The drive nut of a small actuator must not turn with its screw. Design the piece that goes on the nut, slides in the case and carries the position wiper.

Heights are from the rod's axis. The nut offers a knurled end, 6 mm across and 3 long, then grows to 7.4. The case, in glass-filled nylon, has two rails with tops at −3.6, from 3.05 to 3.85 mm off centre. Its keepers begin 4.3 mm off centre, and their tops are at +2.6. Their undersides drop from +1.6 at the rear to +1.25 at the front, and the channels below them narrow to 5.45 mm off centre. The motor's underside is at +4.7.

The wiper is a strip 0.08 thick and 5 wide, with two 1.1 mm holes 2.6 apart. Its seat must be at −3.9.

Torque is up to 64 mNm, travel 30 mm at 7.7 mm/s. Quantity: 5,000 a year.

Acetal slides well on glass-filled nylon and can be pressed and staked, so one moulding does all three jobs.

Two wings reach 5.25 mm off centre. Their undersides run 0.1 mm above the rails, and their tops, at +1.15, leave 0.1 mm under the keepers at the tight front end. There both wings bear, and 64 mNm over about 9 mm is 7 N on each. At the looser rear end one wing alone meets its rail, with 64/3.85 = 17 N. All end edges of the wings are chamfered 0.3 mm, so that they ride over small steps.

The body has a radius of 4 mm, 0.7 mm below the motor. It is 3 mm long, like the knurl, and its bore is 5.92 mm, which grips the 6 mm knurl.

Between the rails a keel, 5.2 mm wide, comes down to −3.9 and carries the wiper. Two 1 mm pegs pass through the strip's holes and are staked to 1.6 mm heads, which needs no screws in so small a space.

CAD program (build123d, mm):

```python
"""Slider. Its wings run between the case's rails and keepers; it carries the wiper on two pegs; origin on the rod's axis, in the rear face, with Y up and Z toward the front.

The constants for heights (ROD_Z, RAIL_TOP, KEEPER_TOP, WAY_Z, KEEL_Z, WING_Z) are from the bottom of the case, ROD_Z below the axis.
The pegs are drawn staked; staked = False gives them as moulded, 0.85 long.
"""

import math
from build123d import *

SIDES = (-1, 1)
DRAFT = 0.6
GAP = 0.1                       # keel's margin on each side of the wiper
ROD_Z = 9.6
RAIL_TOP = 6
KEEPER_Y = 4.3
KEEPER_TOP = 12.2
WAY_Z = (3.5, 11.2)
TRAVEL = 30
KNURL_D, SLIDER_L, SLIDER_R, SLIDER_Y = 6, 3, 4, 5.25
KEEL_Z, SLIDER_CHAMFER, SLIDE_PLAY = 5.7, 0.3, 0.1          # the keel carries the wiper
WIPER_T = 0.08
WIPER_W = 5
PEG_D, PEG_Y, PEG_HEAD = 1, 1.3, (1.6, 0.3)
WING_Z = (RAIL_TOP + SLIDE_PLAY, WAY_Z[1] - (TRAVEL + SLIDER_L) * math.tan(math.radians(DRAFT)) - SLIDE_PLAY)
BASE = (Align.CENTER, Align.CENTER, Align.MIN)


def span(u, v, r=0, mode=Mode.ADD):
    """Rectangle between two pairs of limits in the open sketch."""
    with Locations((sum(u) / 2, sum(v) / 2)):
        size = abs(u[1] - u[0]), abs(v[1] - v[0])
        return RectangleRounded(*size, r, mode=mode) if r else Rectangle(*size, mode=mode)


def block(x, y, z, mode=Mode.ADD):
    """Box between three pairs of limits in the open part."""
    with Locations((sum(x) / 2, sum(y) / 2, sum(z) / 2)):
        return Box(abs(x[1] - x[0]), abs(y[1] - y[0]), abs(z[1] - z[0]), mode=mode)


def both(y):
    return -y, y


staked = True

wings, under = [z - ROD_Z for z in WING_Z], KEEL_Z - ROD_Z
with BuildPart() as slider:
    with BuildSketch():
        Circle(SLIDER_R)
        span(both(KEEPER_Y - SLIDE_PLAY), (0, KEEPER_TOP - ROD_Z))
        span(both(SLIDER_Y), wings)
        span(both(SLIDER_Y), (-2 * SLIDER_R, wings[0]), mode=Mode.SUBTRACT)
    extrude(amount=SLIDER_L)
    chamfer(slider.edges().filter_by(Plane.XY), SLIDER_CHAMFER)
    block(both(WIPER_W / 2 + GAP), (under, 0), (0, SLIDER_L))
    Hole((KNURL_D - 0.08) / 2)
    with Locations(*[Plane((s * PEG_Y, under, SLIDER_L / 2), z_dir=(0, -1, 0)) for s in SIDES]):
        Cylinder(PEG_D / 2, WIPER_T + (PEG_HEAD[1] if staked else PEG_HEAD[1] * (PEG_HEAD[0] / PEG_D) ** 2), align=BASE)
        if staked:
            with Locations((0, 0, WIPER_T)):
                Cylinder(PEG_HEAD[0] / 2, PEG_HEAD[1], align=BASE)

result = slider.part
```
